On the moving deck of a welding station, a signal lamp and a spring balancer for the wire conduit have to be held high above the robot. This piece is the upright.

It stands on a foot plate, whose top is the datum, and carries a cap plate whose underside is at 2,235 mm. The foot plate's screws have 16 mm heads, 58 mm from the axis in both directions. All that sits on the upright weighs about 8 kg. The conduit can pull the top sideways with 100 N in any direction, and the top should then move no more than 3 mm, or the wire feed jerks.

The lamp's 5 mm cable comes along the deck from the -x side, 35 mm above the datum, and must arrive at the cap's middle without hanging outside. Annual need: 200.

Stiffness sizes this one. As a cantilever 2,235 mm tall, a 90 x 90 x 4 hollow section with a second moment of 1.62e6 mm⁴ moves 100 x 2,235³ / (3 x 210,000 x 1.62e6) = 1.1 mm at the top. A 60 x 60 x 3 section has 0.35e6 and would move 5 mm, over the limit. Stress is no issue: 224 N m on 36,000 mm³ is 6 MPa, and about three times that, some 19 MPa, at the edge of the cable hole, while S355 yields at 355 MPa.

A square tube bends alike in both main directions, which suits a pull from anywhere. Its faces lie 45 mm from the axis and its corners are rounded, so the screw heads stay free for a key.

The lamp's cable runs inside. It enters by a single 16 mm hole in the -x wall, 35 mm up, with room for a grommet so that the cut edge can't chafe it.

The S355 section is sawn square at both ends, drilled once, welded to foot and cap, and painted.

The part in OpenSCAD (millimetres):

```openscad
// Mast.

$fn = 96;

eps = 0.01;

MAST = [90, 90, 4];  // width, depth, wall
MAST_HEIGHT = 2245;
MAST_PLATE_T = 10;
MAST_PORT = [-MAST[0] / 2, 0, 35];
MAST_PORT_D = 16;

module rectangle(w, h, r) {
    offset(r = r) offset(delta = -r) square([w, h], center = true);
}

// EN 10219 hollow section: the outside corners have twice the wall as their radius.
module hollow_section(length, w, h, wall) {
    linear_extrude(height = length)
        difference() {
            rectangle(w, h, 2 * wall);
            rectangle(w - 2 * wall, h - 2 * wall, wall);
        }
}

module mast_cuts() {
    translate(MAST_PORT - [eps, 0, 0])
        rotate([0, 90, 0])
            cylinder(d = MAST_PORT_D, h = MAST[2] + 2 * eps);
}

difference() {
    hollow_section(MAST_HEIGHT - MAST_PLATE_T, MAST[0], MAST[1], MAST[2]);
    mast_cuts();
}
```
